- Job: lets leaked water out of the pan under a wafer-rinsing chamber and into a hose that falls to the floor drain.
- Datum: front face of the pan's rear panel; lengths run to the rear, heights from the pan's underside.
- The panel is PP, 10 mm thick, with a 32.2 mm hole centred 18 mm up. The joint there must not leak.
- In front of the panel lies a gutter whose floor is 4 mm up.
- The pan's kerbs end 29 mm up. The water inlet pipe passes through the same panel with a gap of 0.25 mm all round, which begins 23 mm up and is not sealed.
- Hose: soft PVC, 32 mm bore, pushed on over 25 mm and held by a worm-drive clip 9 mm wide.
- Flow: at worst the chamber's whole water supply, 8 L/min, without pressure.
- Load: the clip's squeeze and the hanging hose.
- Two chambers in each of 150 machines: 300 a year.

The hose fixes the outside at 32 mm, and the gutter decides the bore. With 27 mm, the bore's lowest point lies 18 − 13.5 = 4.5 mm up, only 0.5 mm above the gutter's floor, so the gutter drains almost dry. The 2.5 mm wall that remains backs the hose clip.

Without pressure, 8 L/min runs 16.4 mm deep through the bore, where it fills 364 mm² and moves at 133 / 3.64 = 37 cm/s. That speed takes 6.9 mm of head, and the sharp entry another 3.4 mm, so the water in the pan stands 4.5 + 16.4 + 6.9 + 3.4 = 31 mm up.

Kerbs of 29 mm are 2 mm too low for that, and the pan would spill at the worst leak. The water also stands 8 mm over the lowest point of the gap round the inlet pipe, and would seep out there. The spout therefore relies on two changes, which are asked of the pan's designer:

- Kerbs 5 mm higher. They end 34 mm up, 3 mm over the water. A few thin wires cross the front kerb with their undersides about 33 mm up, so the wiring's designer is asked to lift them by 3 mm.
- A 4 mm cord of butyl sealant, pressed round the inlet pipe against the panel's rear face once the pipe is screwed in. Butyl sticks to polypropylene, which silicone hardly does, and it peels off when the pipe has to come out.

The length is 50 mm: 10 mm in the panel, 25 mm under the hose, and 15 mm between them for the weld bead and for getting at the clip. The front end is flush with the panel, so nothing stands in the gutter.

It is polypropylene pipe because it is welded to a polypropylene panel. Stock 32 mm pipe has a 2.9 mm wall, so it is bored out from 26.2 to 27 mm and cut to length. It has no barb, since the clip holds a hose that carries no pressure.

CAD program (FreeCAD, mm):

```python
"""Tray spout. z = 0 is the front face of the pan's rear panel, and z runs to the rear along the spout's axis, 18 mm above the pan's underside."""

import FreeCAD as App
import Part
from FreeCAD import Vector

SPOUT = (32, 27, 50)


def sleeve(d, bore, length):
    outer = Part.makeCylinder(d / 2, length)
    return outer.cut(Part.makeCylinder(bore / 2, length))


result = sleeve(*SPOUT)
Part.show(result)
```
